The battery bay hangs under the drone's frame on corner posts. Its tail is open for the packs, so the two long sides must keep the posts from leaning fore and aft. This note covers one side; the same part should serve left and right.

Origin: the middle of the bay's length, at the top of its floor. The frame plate is 155 mm above. The front post spans x = -145 to -135 mm and has M3 threads at x = -140, heights 48 and 84. The tail post spans 125 to 145 and has M3 threads at x = 140, heights 30, 48, 84 and 102, and at x = 130, heights 48 and 84.

Two packs weigh 8.6 kg together. At 2 g they push 85 N lengthwise into each side at floor level. Spray reaches the outside. Make it light. Yearly need: 120.

A flat sheet screwed to both posts works as a shear panel, and that is all the bracing the open bay needs lengthwise. It is laser-cut from 1.2 mm aluminium 6061-T6 and painted, with no bends or tooling.

The 85 N spread over 290 × 1.2 mm of sheet is only about 0.25 MPa, so strength doesn't set the thickness. A wall weighs about 145 g; in 2 mm sheet it would be nearly 100 g more.

The panel is 290 mm long, flush with the outer faces of the posts. It is 154.4 mm high in the 155 mm space, so 0.3 mm stays free at top and bottom and the posts set the height. Eight 3.4 mm holes match the threads, two at the front and six at the tail. The sheet has no handed features, so one part fits both sides. Corners are rounded to 2 mm.

The model, in CadQuery:

```python
"""Bay side, drawn lying flat: x runs along the bay, y is the height above its floor and z goes through the sheet."""

import cadquery as cq

CLEAR = {2.5: 2.9, 3: 3.4, 4: 4.5, 5: 5.5, 6: 6.4}
BAY_X = 145
BAY_H = 155
WALL_T = 1.2
POST = 10
WIDE_POST = 20
POST_X = POST / 2 - BAY_X
WIDE_POST_X = BAY_X - WIDE_POST / 2
POST_SCREWS_Z = (48, 84)
WIDE_POST_SCREWS = [(5, 30), (5, 48), (5, 84), (5, 102), (-5, 48), (-5, 84)]
WALL_SCREWS = [(POST_X, z) for z in POST_SCREWS_Z] + [(WIDE_POST_X + x, z) for x, z in WIDE_POST_SCREWS]


def bay_wall(half, screws):
    return (
        cq.Workplane("XY")
        .center(0, BAY_H / 2)
        .rect(2 * half, BAY_H - 0.6)
        .extrude(WALL_T)
        .edges("|Z")
        .fillet(2)
        .faces(">Z")
        .workplane(origin=(0, 0, WALL_T))
        .pushPoints(screws)
        .hole(CLEAR[3])
    )


def make_bay_side():
    return bay_wall(BAY_X, WALL_SCREWS)


result = make_bay_side()
```
